Design the bridge beam that carries a robot's cross axis. Origin: mid-length, midway between the rails, on their seats; x along, z up.

Two columns, 410 apart, hold its ends: M6 at y ±36, z −8 and −57; 4 mm dowels at y ±36, z −47. Rails 12 wide, 405 long, y ±24.5, M3 every 25. It lies between covers 88.6 apart inside. The lower one screws to its sides, M4, x ±174, z −3; its floor is at z −66.8.

A motor hangs below at x 175.5: 56.4 square, 56 long, 38.1 pilot, M4 on 47.14 square. Its plug and lead reach in to x 110, then pass it toward the near column. The idler's 18 mm slide at x −175.5 moves 8 mm, locked from below by two M3 screws. Its lug, 7 wide, hangs in a notch through the floor, open to the beam's end; a jack screw in the lug, at z −7.5, pushes against the notch's inner end at x −192.5. Slide, sensor (x 193, y 10.3; M2.5 at x 200.5, y 6.5 and 14.1) and buffer bars (x ±173.5 outward, y −13.5; M3 at x ±193.5, 4 mm dowels at x ±200) need a common floor at z −5.5.

Load: 15 kg anywhere, twisting with 50 N m. 300 yearly.

Twist governs this beam, so its section is a closed box: a top plate, two legs and a 4 mm web across the bottom at z −66. Extrusion in 6063-T6 gives that shape along the whole 410 mm; 123 m a year carries the die. Only seats, ends and openings are machined.

The top is 10 mm thick under the rails. Between them a 36 mm groove, with 4.5 mm of floor left, takes idler slide, sensor and buffers. One rail lies against a milled shoulder 1.5 high, which sets it straight; the other has 0.5 mm of play.

The legs are 14.8 thick where their ends take M6 screws and dowels. Between these they thin to 5, and the recess lets the motor's lead pass beside the motor.

The motor just fits between the legs, 59 apart, and ends level with the web. The web is therefore cut away from x 100 outward, and that end is softer in twist. A 20 mm hole in the web lets a key reach the lock screws.

CAD program (CadQuery, mm):

```python
"""X bed."""

import math
import cadquery as cq

SHEET = 1.5
THIN = 1.2
LEAD_IN = 0.3
PITCH = {2.5: 0.45, 3: 0.5, 4: 0.7, 5: 0.8, 6: 1}  # ISO 261
CLEARANCE = {2.5: 2.9, 3: 3.4, 4: 4.5, 5: 5.5, 6: 6.6}  # ISO 273, medium
DOWEL_D, DOWEL_L, DOWEL_FIT = 4, 12, 0.02  # ISO 2338; its hole is so much under
TRAVEL = 300
RUN_OUT, BED_END = 0.5, 55  # from the end of travel to the buffer, and to the bed's end
RAIL_W = 12
RAIL_PITCH = 25
RAIL_Y = 24.5
BED_FACE, BED_BACK, GROOVE_W, GROOVE_S, SEAT_PLAY = 1.5, -10, 36, -5.5, 0.5
MOTOR_HOLES = 47.14
PILOT_SEAT_D = 38.15
PILOT_SEAT_H = 2
PULLEY_HOLE = 20
TEETH = 16
BELT_PITCH = 3
PULLEY_D = 14.52
BELT_L = 750
SLIDER = (-27, 6)
LUG_L = 4
LUG_W = 7
LOCK_T = -8
LOCK_W = 5.5
SLACKEN, TIGHTEN = 6, 2  # the tensioner's way in and out: it gives 12 mm of belt, and the teeth need 9 to pass over a flange
LOCK_WINDOW = 20
CHANNEL_DEEP = 1.05
FLAG_T = 1
SENSOR_T = 17.5
SENSOR_SCREW = (7.5, 3.8)
BUFFER_L, BUFFER_W = 16, -13.5  # a square polyurethane pad in the groove's corner
STOP_SCREW_T = 20
STOP_DOWEL_T = 26.5
DOG_L = 14
BRIDGE_D = 91
COLUMN_T = 20
BOLT_Y = 36
BRIDGE_BOLT_Z = (239, 288)
BOLT_SUNK = 6.5
BRIDGE_DOWEL_Z = 249
X_SEAT_Z, LEG_S, LEG_IN, LEG_WALL, LEG_RELIEF = 296, -66, 29.5, 5, (-41, -16)  # the X bed's section
WEB_T, WEB_END = 4, 100  # a web closes the X bed against twist as far as the motor and its plug
FACE_SCREW = (174, 293)
BOTH = (-1, 1)
BED_W = BRIDGE_D - 2 * THIN
BELT_IN = PULLEY_D / 2
CLAMP_FACE = BELT_IN + CHANNEL_DEEP
FLAG_W = CLAMP_FACE + SHEET + FLAG_T / 2
PULLEY_T = (BELT_L - TEETH * BELT_PITCH) / 4
BED_HALF = TRAVEL / 2 + BED_END
REACH = TRAVEL / 2 + RUN_OUT
JACK_T = SLIDER[0] + LUG_L + SLACKEN
RAIL_HOLES = TRAVEL // RAIL_PITCH + 4
SEAT_W = (-RAIL_Y - RAIL_W / 2 - SEAT_PLAY, RAIL_Y + RAIL_W / 2)  # the rail at +y lies against its shoulder
FLOOR = GROOVE_S - BED_BACK
LOCK_MID = LOCK_T + (SLACKEN - TIGHTEN) / 2 - PULLEY_T


def block(xs, ys, zs):
    size = (xs[1] - xs[0], ys[1] - ys[0], zs[1] - zs[0])
    return cq.Workplane("XY").box(*size, centered=False).translate((xs[0], ys[0], zs[0]))


def across(size):
    return -size / 2, size / 2


def turned(*profile):
    """A tool that points along +z, from its radii and depths."""
    return cq.Workplane("XZ").polyline([(0, 0), *profile]).close().revolve(360, (0, 0, 0), (0, 1, 0)).val()


def tapped(m, reach):
    """A blind thread for a screw that reaches so far into it."""
    depth = math.ceil(reach + 1.5 * PITCH[m])
    core = (m - PITCH[m]) / 2
    drilled = depth + 2 * PITCH[m]
    return turned((m / 2, 0), (m / 2, depth), (core, depth), (core, drilled), (0, drilled + 0.6 * core))


def drill(body, tool, mouths, way):
    for mouth in mouths:
        body = body.cut(tool.moved(cq.Plane(origin=mouth, normal=way).location))
    return body


def through_holes(d, points, z, depth):
    return cq.Workplane("XY", origin=(0, 0, z)).pushPoints(points).circle(d / 2).extrude(depth)


# the section, with its belt groove and its hollow
length = (-BED_HALF, BED_HALF)
bed = (
    block(length, across(BED_W), (LEG_S, BED_FACE))
    .edges("|X and >Z").fillet(0.5)
    .edges("|X and <Z").fillet(1)
)
groove = block(length, across(GROOVE_W), (GROOVE_S, BED_FACE + 1)).edges("|X and <Z").fillet(0.5)

thin = BED_W / 2 - LEG_WALL
half = [
    (LEG_IN, LEG_S + WEB_T),
    (LEG_IN, LEG_RELIEF[0]),
    (thin, LEG_RELIEF[0]),
    (thin, LEG_RELIEF[1]),
    (LEG_IN, LEG_RELIEF[1]),
    (LEG_IN, BED_BACK),
]
hollow = (
    cq.Workplane("YZ")
    .polyline(half + [(-y, z) for y, z in reversed(half)]).close()
    .extrude(BED_HALF, both=True)
    .edges(cq.selectors.BoxSelector((-1, -LEG_IN - 1, LEG_RELIEF[0] - 1), (1, LEG_IN + 1, LEG_RELIEF[1] + 1))).fillet(2)
    .edges("|X and (<Y or >Y)").fillet(3)
    .edges("|X and (<Z or >Z)").fillet(0.5)
)
bed = bed.cut(groove).cut(hollow)

# rail seats
bed = bed.cut(block(length, SEAT_W, (0, BED_FACE)))

# motor seat
pilot = PILOT_SEAT_D / 2
motor_seat = turned(
    (pilot + LEAD_IN, 0), (pilot, LEAD_IN), (pilot, PILOT_SEAT_H),
    (PULLEY_HOLE / 2, PILOT_SEAT_H), (PULLEY_HOLE / 2, FLOOR), (0, FLOOR),
)
bed = bed.cut(motor_seat.moved(cq.Location(cq.Vector(PULLEY_T, 0, BED_BACK))))

# the tensioner's notch and slots
lug_notch = block((-BED_HALF - LUG_W, JACK_T - PULLEY_T), across(LUG_W + 0.2), (BED_BACK, GROOVE_S)).edges("|Z").fillet(1.6)
lock_slots = (
    cq.Workplane("XY", origin=(0, 0, BED_BACK))
    .pushPoints([(LOCK_MID, s * LOCK_W) for s in BOTH])
    .slot2D(CLEARANCE[3] + SLACKEN + TIGHTEN, CLEARANCE[3])
    .extrude(FLOOR)
)
bed = bed.cut(lug_notch).cut(lock_slots)

# threads through the face: rails, motor, sensor and stops
rail_holes = cq.Workplane("XY").rarray(RAIL_PITCH, 2 * RAIL_Y, RAIL_HOLES, 2).circle(3 / 2).extrude(BED_BACK)
motor_holes = through_holes(4, [(PULLEY_T + i * MOTOR_HOLES / 2, j * MOTOR_HOLES / 2) for i in BOTH for j in BOTH], BED_BACK, -BED_BACK)
sensor_holes = through_holes(2.5, [(PULLEY_T + SENSOR_T + SENSOR_SCREW[0], FLAG_W + s * SENSOR_SCREW[1]) for s in BOTH], BED_BACK, FLOOR)
stop_t = REACH + DOG_L / 2 + BUFFER_L
stop_holes = through_holes(3, [(s * (stop_t + STOP_SCREW_T), BUFFER_W) for s in BOTH], BED_BACK, FLOOR)
bed = bed.cut(rail_holes).cut(motor_holes).cut(sensor_holes).cut(stop_holes)

# the stops' dowels
dowel_d = DOWEL_D - DOWEL_FIT
r = dowel_d / 2
stop_dowel = turned((r + LEAD_IN, 0), (r, LEAD_IN), (r, FLOOR), (0, FLOOR))
bed = drill(bed, stop_dowel, [(s * (stop_t + STOP_DOWEL_T), BUFFER_W, GROOVE_S) for s in BOTH], (0, 0, -1))

# column bolts and dowels in the ends
column_bolt = tapped(6, 25 - (COLUMN_T - BOLT_SUNK))
core = round(dowel_d - 0.1, 1) / 2
depth = DOWEL_L / 2 + 1
column_dowel = turned((r + LEAD_IN, 0), (r, LEAD_IN), (r, depth), (core, depth), (core, depth + 1), (0, depth + 1 + 0.6 * core))
for s in BOTH:
    bolts = [(s * BED_HALF, j * BOLT_Y, z - X_SEAT_Z) for j in BOTH for z in BRIDGE_BOLT_Z]
    dowels = [(s * BED_HALF, j * BOLT_Y, BRIDGE_DOWEL_Z - X_SEAT_Z) for j in BOTH]
    bed = drill(bed, column_bolt, bolts, (-s, 0, 0))
    bed = drill(bed, column_dowel, dowels, (-s, 0, 0))

# cover screws in the long edges
face_screw = tapped(4, 8 - THIN)
for face in BOTH:
    mouths = [(s * FACE_SCREW[0], face * BED_W / 2, FACE_SCREW[1] - X_SEAT_Z) for s in BOTH]
    bed = drill(bed, face_screw, mouths, (0, -face, 0))

# the web's openings, for the motor and for the tensioner's lock screws
motor_window = block((WEB_END, BED_HALF + 10), (-LEG_IN, LEG_IN), (LEG_S, LEG_S + WEB_T + 1)).edges("|Z").fillet(9)
web_hole = through_holes(LOCK_WINDOW, [(LOCK_MID, 0)], LEG_S, WEB_T)
bed = bed.cut(motor_window).cut(web_hole)

result = bed
```
